- Four of these stand at the corners of a tray stack on a trolley. They keep the stack in place on the move, and guide it when a lift sets it down from above.
- Trays measure 300 mm (x) by 400 mm (y), with square corners. Datum: the middle of the stack, at the top of the trolley's side tubes.
- The side tubes run along x, from 201.9 to 240 mm out in y. Their edges are rounded by 4 mm. The guides stand on them.
- The lowest tray rests at 51 mm. Guidance is wanted to about 450 mm.
- The stack may come down up to 10 mm out of place.
- On the door side, nothing may pass 173 mm in x.
- The stack weighs up to 50 kg and rests on other members. When the trolley stops, it leans along x with about 50 N on each of two guides, some 350 mm up.
- 48 a year.

A corner has to hold a tray in two directions, so each guide is an angle with legs of 32 mm, folded from 3 mm steel sheet. Its inner faces stand 2 mm off the tray's edges.

It rises 448 mm from the tube. Above that, each leg ends in a tongue that leans out by 20° and opens the mouth by 10 mm. With the 2 mm of play it catches a stack that is 12 mm out. The tongues start 9 mm from the corner, so that each can be bent on its own. They reach 165 mm in x, inside the limit.

A stack that is out in both x and y would catch on a plain edge. The tongues press it against both legs, and the trays' square corners come down on the top of the bend, whose inner radius of 3 mm stands 1.3 mm in their way. So that edge has a bevel on its inside, 2 mm wide and 4 mm deep, which leads the corners in. It is ground from above with a conical burr, between the tongues, and leaves 1 mm of the sheet at the top.

The foot is welded to the side tube along one leg. That leg stands over the tube's rounded edge, with a gap of 0.1 mm at its outer face and 3.3 mm at its inner one, so it is welded from both sides and the gap is filled. Along x that leg stands on edge: 50 N x 350 mm / 519 mm³ = 34 N/mm². Across it the weld has only the sheet's thickness, so sideways the leg alone would take a nudge and no more. That is too little for a heavy stack that comes down out of place in y. To slide 50 kg on the lift's forks takes about 0.3 x 490 N = 147 N, or 74 N on each of two guides, some 450 mm up. Along x that makes 64 N/mm², but across the leg 74 N x 450 mm / 49 mm³ = 680 N/mm², and the sheet yields at about 200. So each guide has a gusset of the same sheet, 30 mm wide and 100 mm high, that stands across the tube's top and is welded to it and to the leg's outer face, close by the bend. Even if the gusset carries it all, its foot bears 74 N x 450 mm / 456 mm³ = 73 N/mm². Above the gusset both legs work together as an angle, and bear less than 50. Laser cutting and folding need no tooling, and one folded shape serves all four corners. Only the gusset changes sides: at two corners it is welded to the one leg, and at the other two to the other, so 24 a year are made of each hand.

The part in build123d (millimetres):

```python
"""Stack guide. Its flared tips gather the stack as it comes down.

Drawn for the corner at -x and -y, and the same at +x and +y. The other two corners have the gusset on the other leg. The origin is the guide's outer corner, 155 in x and 205 in y from the stack's middle.
z counts from the floor, and the side tubes' top is at 151.75."""

from math import cos, dist, radians, sin
from build123d import *

def polar(r, angle, centre=(0, 0)):
    return centre[0] + r * cos(radians(angle)), centre[1] + r * sin(radians(angle))


X, Y, Z = Vector(1, 0, 0), Vector(0, 1, 0), Vector(0, 0, 1)
INCH = 25.4
SHEET_T = 3.04
T6 = 6.35
CASTOR_H = 120
DECK_Z = CASTOR_H + T6
GUIDE_TOP = 600
GUIDE_W = 32
GUIDE_FLARE = (30, 20)
GUSSET, GUSSET_IN = (30, 100, 10), 7  # width, height and blunt tips; its distance from the corner, just past the bend
BEVEL = (5, 7, 7)  # a cone: its axis from the corner each way, its mouth and its height
WAYS = {"x": X, "y": Y, "z": Z}
ADD = Mode.ADD


def outline(corners):
    """A sketch through corners (u, v) or (u, v, radius)."""
    with BuildSketch(mode=Mode.PRIVATE) as sketch:
        Polygon(*[c[:2] for c in corners], align=None)
        for r in {c[2] for c in corners if len(c) > 2 and c[2]}:
            rounded = [c[:2] for c in corners if len(c) > 2 and c[2] == r]
            fillet([v for v in sketch.vertices() if any(dist((v.X, v.Y), c) < 1e-6 for c in rounded)], r)
    return sketch.sketch


def folded(path, t, r=None):
    """The section of a sheet whose one face follows path, with its thickness on the left and bends of inner radius r."""
    r, points = r or t, [Vector(*p) for p in path]
    lefts = [Z.cross(b - a).normalized() for a, b in zip(points, points[1:])]
    face, back = [], []
    for point, before, after in zip(points, lefts[:1] + lefts, lefts + lefts[-1:]):
        turn = before.cross(after).Z
        inner = point + (before + after) * (t / (1 + before.dot(after)))
        radii = (0, 0) if abs(turn) < 1e-9 else (r + t, r) if turn > 0 else (r, r + t)
        face.append((point.X, point.Y, radii[0]))
        back.append((inner.X, inner.Y, radii[1]))
    return face + back[::-1]


def slab(shape, axis, reach, mode=ADD):
    """Extrudes corners or a sketch, drawn on the other two axes, along this axis."""
    low, high = sorted(reach)
    plane = {"x": Plane.YZ.offset(low), "y": Plane.XZ.offset(-low), "z": Plane.XY.offset(low)}[axis]
    extrude(plane * (outline(shape) if isinstance(shape, list) else shape), high - low, dir=WAYS[axis], mode=mode)


flare = [(0, GUIDE_TOP - 1), (0, GUIDE_TOP + 6), polar(GUIDE_FLARE[0], 90 + GUIDE_FLARE[1], (0, GUIDE_TOP + 6))]
with BuildPart() as part:
    slab(folded([(0, GUIDE_W), (0, 0), (GUIDE_W, 0)], SHEET_T), "z", (DECK_Z + INCH, GUIDE_TOP))
    for axis in "xy":
        slab(folded(flare[::-1], SHEET_T), axis, (3 * SHEET_T, GUIDE_W))
    # The gusset stands across the side tube's top, and holds the leg against a push in y
    foot, (out, up, tip) = DECK_Z + INCH, GUSSET
    slab([(-out, foot), (0, foot), (0, foot + up), (-tip, foot + up), (-out, foot + tip)], "x", (GUSSET_IN, GUSSET_IN + SHEET_T))
    # The bevel leads the trays' square corners into the bend
    with Locations((BEVEL[0], BEVEL[0], GUIDE_TOP)):
        Cone(0, BEVEL[1] / 2, BEVEL[2], align=(Align.CENTER, Align.CENTER, Align.MAX), mode=Mode.SUBTRACT)

result = part.part
```
